Two posts of an equipment rack need tying together across the top, at the front and again at the rear, against hand pushes of 250 N. Taking the middle of the upper front edge as datum, the post faces lie 2 mm behind it and reach from 254.5 to 300 mm to each side, their tops are 3.5 down, and an M8 bolt comes through each face 285 out and 16 down; the side beams' upper surfaces lie 2 down, just inside the posts. Equipment panels, 482.6 wide, fill the space from 36 down, the rack stands indoors where people handle its top edge, and the yearly need is 8,000. The part is earthed through a toothed washer, 15 across, under the head of each bolt.

The load is light, so 2 mm DC01 is enough if the sheet is folded for stiffness. The blank is turret punched and bent on a brake, then powder coated. A 14 mm pad around each bolt hole, on the front of the wall, is masked from the powder, so that the toothed washer earths the bracket on bare steel.

A 46 mm upper face lies over the post tops and rests on the beams. A 33 mm front wall covers the post faces and takes the bolts near its mid-height. It ends about 3 mm above the panel space. With one bolt at each end, this joint ties the posts but does little to hold them square.

A 12 mm lip stiffens the wall's lower edge. It stops 249 mm from the middle, 5.5 mm short of the post faces, with a relief slit beside it so that the wall can run on flat to the ends. The free corners have a 3 mm radius for hands. The upper face also has four 7 mm holes at 150 mm pitch.

The model, in FreeCAD:

```python
"""Top bracket. Origin: the middle of its upper front edge."""

import FreeCAD as App
import Part
from FreeCAD import Vector

T, BASE_T = 2, 3                            # cold-rolled steel, thicker in the base brackets
R = 1.5
BEND = R + T
RELIEF = T                                  # slit beside a flange that ends inside the blank
PAST = T / 2                                # cut-outs reach this far past a bend
CORNER = 3                                  # radius on the free corners at the bracket's ends
M6_HOLE, M8_HOLE = 7, 9
WIDTH, HEIGHT, CASTER_H = 600, 844, 73
NUT_IN, BOLT_ROWS = 13, 36                  # corner bolts: from the beam's outside, and apart
BOLT_IN = T + NUT_IN
SLEEVE_H = 64
BEAM_Z = (CASTER_H + BASE_T + SLEEVE_H / 2, HEIGHT - T - SLEEVE_H / 2)
BOLT_Z = [z + s * BOLT_ROWS / 2 for z in BEAM_Z for s in (-1, 1)]
POST_W = 50
TOP_W, TOP_H, TOP_LIP = 46, 33, 12
TOP_HOLES, TOP_PITCH, TOP_HOLE_Y = 4, 150, 25
TOP_LIP_X = WIDTH / 2 - POST_W - PAST       # the lip runs between the posts
TOP_SECTION = [
    (TOP_W, 0), (0, 0), (0, -TOP_H), (TOP_LIP, -TOP_H),
    (TOP_LIP, T - TOP_H), (T, T - TOP_H), (T, -T), (TOP_W, -T),
]


def block(x, y, z):
    """A box between two values on each axis."""
    size = [abs(b - a) for a, b in (x, y, z)]
    return Part.makeBox(*size, Vector(min(x), min(y), min(z)))


def edges_at(shape, *middles):
    """The edges that have their middle at one of the given points."""
    return [
        e for e in shape.Edges
        if any(e.CenterOfMass.distanceToPoint(Vector(*m)) < 1e-4 for m in middles)
    ]


# half of the bracket, with its bends rounded inside and outside
points = [Vector(0, y, z) for y, z in TOP_SECTION]
top = Part.Face(Part.makePolygon(points + points[:1])).extrude(Vector(WIDTH / 2, 0, 0))
top = top.makeFillet(R, edges_at(top, (WIDTH / 4, T, -T), (WIDTH / 4, T, T - TOP_H)))
top = top.makeFillet(BEND, edges_at(top, (WIDTH / 4, 0, 0), (WIDTH / 4, 0, -TOP_H)))

top = top.cut(block((TOP_LIP_X, WIDTH / 2), (0, TOP_LIP), (-TOP_H, BEND + PAST - TOP_H)))
top = top.fuse(block((TOP_LIP_X + RELIEF, WIDTH / 2), (0, T), (-TOP_H, -BEND))).removeSplitter()
top = top.makeFillet(
    CORNER, edges_at(top, (WIDTH / 2, T / 2, -TOP_H), (WIDTH / 2, TOP_W, -T / 2))
)

bolt = Vector(WIDTH / 2 - BOLT_IN, 0, BOLT_Z[-1] - HEIGHT)
top = top.cut(Part.makeCylinder(M8_HOLE / 2, T, bolt, Vector(0, 1, 0)))
top = top.fuse(top.mirror(Vector(0, 0, 0), Vector(1, 0, 0))).removeSplitter()

for i in range(TOP_HOLES):
    x = (i - (TOP_HOLES - 1) / 2) * TOP_PITCH
    top = top.cut(Part.makeCylinder(M6_HOLE / 2, T, Vector(x, TOP_HOLE_Y, -T)))

result = top
Part.show(result)
```
